- Upright pipe that feeds five spray heads and carries them. Datum: the lowest head's centre.
- Heads sit 300 mm apart, all facing forward. Each grips with a 13 mm bore, 20 mm high, and pushes a 4.8 mm spigot into the pipe.
- Two clamps, 26 mm high, hold the pipe: at 342 and 864 mm on half of the pipes, at 268 and 981 mm on the others. In them it must turn for aiming and shift a little.
- A stainless threaded fitting with a 15 mm collar is welded on each end. The lowest head's high-voltage lead hangs to 50 mm below the datum, and the lower fitting must start below that.
- Crop chemicals at 15 bar, up to 5 L/min.
- Four to a cart, 1,200 a year.

The heads' bore fixes the outside at 13 mm, and turning in the clamps asks for a round, smooth pipe. Stainless 304 tube stands the chemicals, welds to the end fittings and needs no coat that a clamp would crack.

A 1 mm wall is ample: 1.5 MPa × 5.5 mm / 1 mm gives 8 MPa of hoop stress. It leaves an 11 mm bore, in which 5 L/min moves at 0.9 m/s, so all five heads get nearly the same pressure.

The pipe is sawn to 1,305 mm. It runs 85 mm below the lowest head, so the fitting stays clear of the high-voltage lead. Above the top head 20 mm is enough: half of it is covered by the head, and the rest keeps the weld away from it.

Five 5 mm holes, in a line and through the front wall only, take the spigots with 0.2 mm of play. All are drilled in one jig, so the heads face the same way. One pattern serves both clamp spacings.

The part in OpenSCAD (millimetres):

```openscad
// Riser.

$fn = 96;

RISER_D = 13;
RISER_WALL = 1;
RISER_HOLE = 5;
RISER_BELOW = 85;
RISER_ABOVE = 20;
TIER = 300;
TIERS = 5;
RISER_L = RISER_BELOW + (TIERS - 1) * TIER + RISER_ABOVE;

eps = 0.01;

module riser() {
    difference() {
        translate([0, 0, -RISER_BELOW])
            linear_extrude(RISER_L)
                difference() {
                    circle(d = RISER_D);
                    circle(d = RISER_D - 2 * RISER_WALL);
                }
        for (k = [0 : TIERS - 1])
            translate([0, -RISER_D / 2 - eps, k * TIER])
                rotate([-90, 0, 0])
                    cylinder(d = RISER_HOLE, h = RISER_D / 2 + eps);
    }
}

riser();
```
